The solid top of a sideboard needs a firm hold along its front edge, and the two front posts need tying together just below it. One rail does both. We build 300 sideboards a year.

Measured from the middle of the rail's lower front edge:
- Post faces are 720 mm apart, with mortises 10 mm wide, 25 mm deep and 20.2 mm tall, starting 9 mm back and 7.9 mm up. A side rail's tenon meets this one inside each post, mirrored about the diagonal.
- The top's underside is 40 mm up. The top is 25 mm thick and must not shift here; screws may enter it by 20 mm.
- An inner frame lies against the back face, 35 mm behind the front. Its four 4 mm screws arrive 15 mm up, at 112 and 232 mm either side of the middle, and reach 20 mm in.
- From below, a driver has room only at two doorways, 22 to 322 mm either side of the middle.
- A shadow line, 10 mm high and 5 mm deep, runs directly under the top.
- Load: 200 N, spread.

Two jobs meet in a small section, so the holes have to keep out of each other's way. The rail is planed ash, 35 × 40 mm, sawn, tenoned and rebated, then drilled.

Four upright 4.5 mm holes take the top's screws, countersunk from below. At 72 and 272 mm either side of the middle, they leave a driver 50 mm to the side of each doorway. They are also 40 mm along from the inner frame's pilot holes. A 60 mm screw passes the 40 mm rail and holds 20 mm in the top.

The shadow line is a 10 × 5 mm rebate in the upper front edge. With rebate and screw holes taken off, 200 N spread over 720 mm gives less than 3 MPa.

Tenons are 20 mm tall, 9.8 mm thick and 24 mm long, with the inner end corner mitred 8.5 mm to pass the side rail's tenon.

The part in CadQuery (millimetres):

```python
"""Upper front rail. Its countersunk screws fix the front edge of the top."""

import cadquery as cq

WIDTH, HEIGHT = 800, 850
TOP_T = 25
OVERHANG = 5
POST = 35
ARRIS_R = 1
UPPER_H = 40
SHADOW_W, SHADOW_DEEP = 10, 5
CASE_X, CASE_Z = WIDTH / 2 - OVERHANG, HEIGHT - TOP_T
INNER_X, UPPER_Z = CASE_X - POST, CASE_Z - UPPER_H
FIT = 0.2
RECESS = 9
GROOVE_DEEP = 8
TENON_T, TENON_L, MITRE, SHOULDER = 10, 24, 8.5, 12  # the tenons meet in the post at a mitre
UPPER = {"z": UPPER_Z, "h": UPPER_H, "tenon": (UPPER_Z + GROOVE_DEEP, CASE_Z - SHOULDER), "shadow": CASE_Z - SHADOW_W}
OPENING_W = 300
OPENING_H = 250
STILE_W = 44
FLOOR_Z = 215
SHELF_T = 20
STOP_H = 80
STOP_X = (STILE_W + OPENING_W) / 2
SHELF_Z = FLOOR_Z + OPENING_H
MID_Z = SHELF_Z + SHELF_T / 2
STOP_OFF = MID_Z - FLOOR_Z + STOP_H / 2
SIDES = (-1, 1)
SCREW_D = 4
PILOT_D = 2.8
CLEAR_D = 4.5
PILOT_DEEP = 21
TOP_SCREW_PITCH, TOP_SCREW_IN = 200, 25  # two to each opening
FRAME_SCREW_PITCH, FRAME_SCREW_OFF = 120, 25  # from the middle of a rail of the inner frame
FRAME_SCREW_X, TOP_SCREW_X = [[side * STOP_X + k * pitch / 2 for side in SIDES for k in SIDES]
                              for pitch in (FRAME_SCREW_PITCH, TOP_SCREW_PITCH)]
FRAME_SCREW_Z = MID_Z + STOP_OFF + FRAME_SCREW_OFF
ON_EDGE = (True, False, False)

# Rail along X, with its outer face at y = 0 and its lower edge at z = 0.
length = 2 * INNER_X
base, (low, high) = UPPER["z"], UPPER["tenon"]

tenons = (
    cq.Workplane("XY", origin=(0, RECESS + FIT / 2, low - base))
    .box(length + 2 * TENON_L, TENON_T - FIT, high - low, centered=ON_EDGE)
    .edges("|Z and >Y")
    .chamfer(MITRE)
)
shadow = cq.Workplane("XY", origin=(0, 0, UPPER["shadow"] - base)).box(
    length, SHADOW_DEEP, SHADOW_W, centered=ON_EDGE
)
rail = (
    cq.Workplane("XY")
    .box(length, POST, UPPER["h"], centered=ON_EDGE)
    .edges("|X")
    .fillet(ARRIS_R)
    .cut(shadow)
    .union(tenons)
)

# Pilot holes in the back face
rail = (
    rail.copyWorkplane(cq.Workplane("ZX", origin=(0, POST, 0)))
    .pushPoints([(FRAME_SCREW_Z - base, x) for x in FRAME_SCREW_X])
    .hole(PILOT_D, PILOT_DEEP)
)

# Countersunk holes from below
rail = (
    rail.copyWorkplane(cq.Workplane("YX"))
    .pushPoints([(TOP_SCREW_IN, x) for x in TOP_SCREW_X])
    .cskHole(CLEAR_D, 2 * SCREW_D, 90)
)

result = rail
```
